- Keeps a pull on a fan's lead away from the solder joints on its circuit board.
- Datum: the fan's outlet face, z = 0 and rising into the fan, at the middle of the channel where the lead leaves.
- The channel is 6.6 mm wide and 3.0 mm deep. Four insulated cores of 1.1 mm lie side by side on its bottom.
- On each side of the channel is a slot: 1.64 mm wide along the lead, reaching 5.65 mm from the middle, 4.2 mm deep.
- Nothing may stand out of the outlet face.
- It goes in last, from outside, and is never removed; glue is allowed.
- Quantity: 40,000 a year.

The cores must be pinched without being cut. A bridge 2.1 mm thick spans the channel and leaves 0.9 mm above its bottom, so each 1.1 mm core is squeezed by 0.2 mm under a flat face.

Two legs reach 4.2 mm down the slots. They take the lead's pull into the fan's frame, and the glue only has to keep the clamp from lifting. At 1.6 mm thick the clamp has 0.04 mm of play in the slots, and its 11 mm length leaves 0.15 mm at each end. The outer face is flush with the outlet. It is 8 mm long there, with a 0.8 mm step at both ends.

It is injection moulded in PBT-GF30. The profile is the same through its whole thickness, so a plain two-part mould makes it.

CAD program (OpenSCAD, mm):

```openscad
// Lead clamp.

$fn = 96;

CLAMP_L = 11;
CLAMP_W = 1.6;
CLAMP_TOP = 8;
NECK_W = 6.6;
CLAMP_H = 2.1;
CLAMP_LEG = 4.2;
CLAMP_STEP = 0.8;

module clamp_profile() {
    half = [
        [CLAMP_TOP / 2, 0],
        [CLAMP_TOP / 2, CLAMP_STEP],
        [CLAMP_L / 2, CLAMP_STEP],
        [CLAMP_L / 2, CLAMP_LEG],
        [NECK_W / 2, CLAMP_LEG],
        [NECK_W / 2, CLAMP_H]
    ];
    polygon(concat(
        half,
        [for (i = [len(half) - 1 : -1 : 0]) [-half[i][0], half[i][1]]]
    ));
}

module clamp() {
    rotate([90, 0, 90])
        linear_extrude(height = CLAMP_W, center = true)
            clamp_profile();
}

clamp();
```
